A servo motor, shaft down, turns a robot's waist through a spur wheel of 98 teeth, module 2, 20° pressure angle and 20 mm width, whose axis is 133 mm from the motor's; 300 a year are needed of the gear on the motor's shaft. From the motor's mounting face, the shaft's collar ends at 6 mm and its 22 mm journal at 40 mm, with a 6 mm key between 11 and 36 mm and an M6 thread in its end for a 30 mm washer, while the wheel lies from 29 to 49 mm. The gear runs in grease at up to 3,000 rpm and 28.7 N m, reversing constantly, inside an 80 mm bore closed at 56 mm, and the shop has no machine that grinds gear teeth.

Module 2 at 133 mm centres leaves 133 − 98 = 35 teeth for the pinion, with a 70 mm pitch diameter. Its 74 mm tips clear the 80 mm bore, so it can go in and out with the motor.

Since the flanks can't be ground, the bar is 42CrMo4, already quenched and tempered. It is turned and broached, its bore is ground, and the teeth are hobbed last on that bore, so no hardening warps them. The peak tooth force is 28.7/0.035 = 820 N. The flanks bear about 190 × 2.49 × √(820/(20 × 70) × 1.36) = 420 MPa before service factors.

The teeth are 22 mm wide and overlap the wheel by 1 mm at each end. A 40 mm hub reaches up to the shaft's collar and lets the hob run out. A recess 32 mm wide and 9.5 mm deep hides washer and screw. Its floor lies 0.5 mm beyond the shaft's end, so the washer clamps the pinion and not the shaft.

CAD program (CadQuery, mm):

```python
"""Waist pinion. z = 0 is its lower end, 50 mm below the motor's mounting face (SHELF_Z), and +z points up to the motor."""

import math
import cadquery as cq


def polar(r, angle):
    return (r * math.cos(math.radians(angle)), r * math.sin(math.radians(angle)))


LEAD = 0.5  # lead-in chamfer of seats and shafts
BIG_SPIGOT_L, BIG_SHAFT, BIG_SHAFT_L, BIG_KEY = 5, 22, 40, 6
SHELF_Z = 162
MODULE = 2
PINION_TEETH = 35
BACKLASH = 0.1
PINION_Z, PINION_W, PINION_HUB, PINION_TOP = 112, 22, 40, SHELF_Z - BIG_SPIGOT_L - 1


def gear_outline(teeth):
    """Involute teeth, 20 degrees, with one tooth on +x."""
    pitch = MODULE * teeth / 2
    base, root, tip = pitch * math.cos(math.radians(20)), pitch - 1.25 * MODULE, pitch + MODULE
    involute = lambda r: math.degrees(math.tan(math.acos(base / r)) - math.acos(base / r))
    half = lambda r: 90 / teeth - math.degrees(BACKLASH / 2 / pitch) + involute(pitch) - involute(max(r, base))
    low = root + 0.35 * MODULE
    outline = cq.Workplane("XY").moveTo(*polar(low, -half(low)))
    for k in range(teeth):
        a, b = 360 * k / teeth, 360 * (k + 1) / teeth
        outline = (
            outline.threePointArc(polar(pitch, a - half(pitch)), polar(tip, a - half(tip)))
            .lineTo(*polar(tip, a + half(tip)))
            .threePointArc(polar(pitch, a + half(pitch)), polar(low, a + half(low)))
            .threePointArc(polar(root, (a + b) / 2), polar(low, b - half(low)))
        )
    return outline.close()


def keyway_top(shaft, key):
    return shaft / 2 + key * 0.4 + 0.4


def keyway(shaft, key, length):
    """The hub's keyway, toward +x."""
    return cq.Workplane("XY").box(keyway_top(shaft, key), key, length, centered=(False, True, False))


PINION_L, PINION_RECESS = PINION_TOP - PINION_Z, (32, SHELF_Z - BIG_SHAFT_L - 0.5 - PINION_Z)

hub = cq.Workplane("XY").circle(PINION_HUB / 2).extrude(PINION_L)

pinion = (
    gear_outline(PINION_TEETH)
    .extrude(PINION_W)
    .union(hub)
    # bore, with lead-ins on it and on the hub
    .faces(">Z").workplane(origin=(0, 0, 0)).hole(BIG_SHAFT)
    .faces(">Z").edges().chamfer(LEAD)
    # washer recess
    .faces("<Z").workplane(origin=(0, 0, 0)).circle(PINION_RECESS[0] / 2).cutBlind(-PINION_RECESS[1])
    .cut(keyway(BIG_SHAFT, BIG_KEY, PINION_L))
)

result = pinion
```
